Each driven wheel of an indoor robot moves up and down on a pair of these posts. Measured from the top of the 10 mm thick bottom plate, which has an 8 mm hole for the post, a ball bushing of 12 mm bore and 57 mm length runs with its lower end between 6 and 18 mm. A spring retainer, 8.5 mm high with an 8 mm bore, sits on the post with its underside at 133 mm, and is held sideways by the plate above. The tyre stands outside the posts: with the whole loaded robot tipped onto it, each post takes a bending moment of about 19 N m. The air is dry, the posts get no regular oiling, and 4,000 are needed a year.

Balls run straight on this surface, so it has to be hard, ground and 12 mm to a shaft tolerance. Bought linear shaft has all that; only its ends are turned.

At 12 mm diameter the section modulus is 170 mm³, so 19 N m gives about 112 MPa, low for this steel.

The full diameter is 133 mm long between its shoulders, which sets the retainer's height without a spacer. A 7.95 mm spigot at each end fits the 8 mm holes with 0.05 mm of play. The lower spigot is 8 mm long in a 10 mm plate and the upper one 8 mm in an 8.5 mm retainer. Both stop short, so a screw and washer pull the shoulder tight instead of bottoming on the spigot. The M5 threads are 16 mm deep, which takes them past the spigot into the full section.

The part in CadQuery (millimetres):

```python
"""Guide post. A length of 12 h6 linear shaft. Its lower spigot fits closely in the bottom plate, and its upper one takes the spring retainer."""

import cadquery as cq

bumper_z = 24
bottom_z = bumper_z
bottom_t = 10
bottom_top = bottom_z + bottom_t
base_plate_z = 171
end_thread_depth = 16
guide_d = 12
guide_play = 0.05
spigot_d = 8
spigot_length = bottom_t - 2
guide_thread = 5
retainer_flange = 4
retainer_pilot = (16, 4.5)
spring_top = base_plate_z - retainer_flange
guide_length, guide_nose = spring_top - bottom_top, retainer_flange + retainer_pilot[1] - 0.5

spigots = (
    cq.Workplane("XY")
    .workplane(offset=-spigot_length)
    .circle((spigot_d - guide_play) / 2)
    .extrude(spigot_length + guide_length + guide_nose)
    .edges("%CIRCLE")
    .chamfer(0.4)
)

post = (
    cq.Workplane("XY")
    .circle(guide_d / 2)
    .extrude(guide_length)
    .edges("%CIRCLE")
    .chamfer(0.4)
    .union(spigots)
)
for end in ("<Z", ">Z"):
    post = post.faces(end).workplane().hole(guide_thread, end_thread_depth)

result = post
```
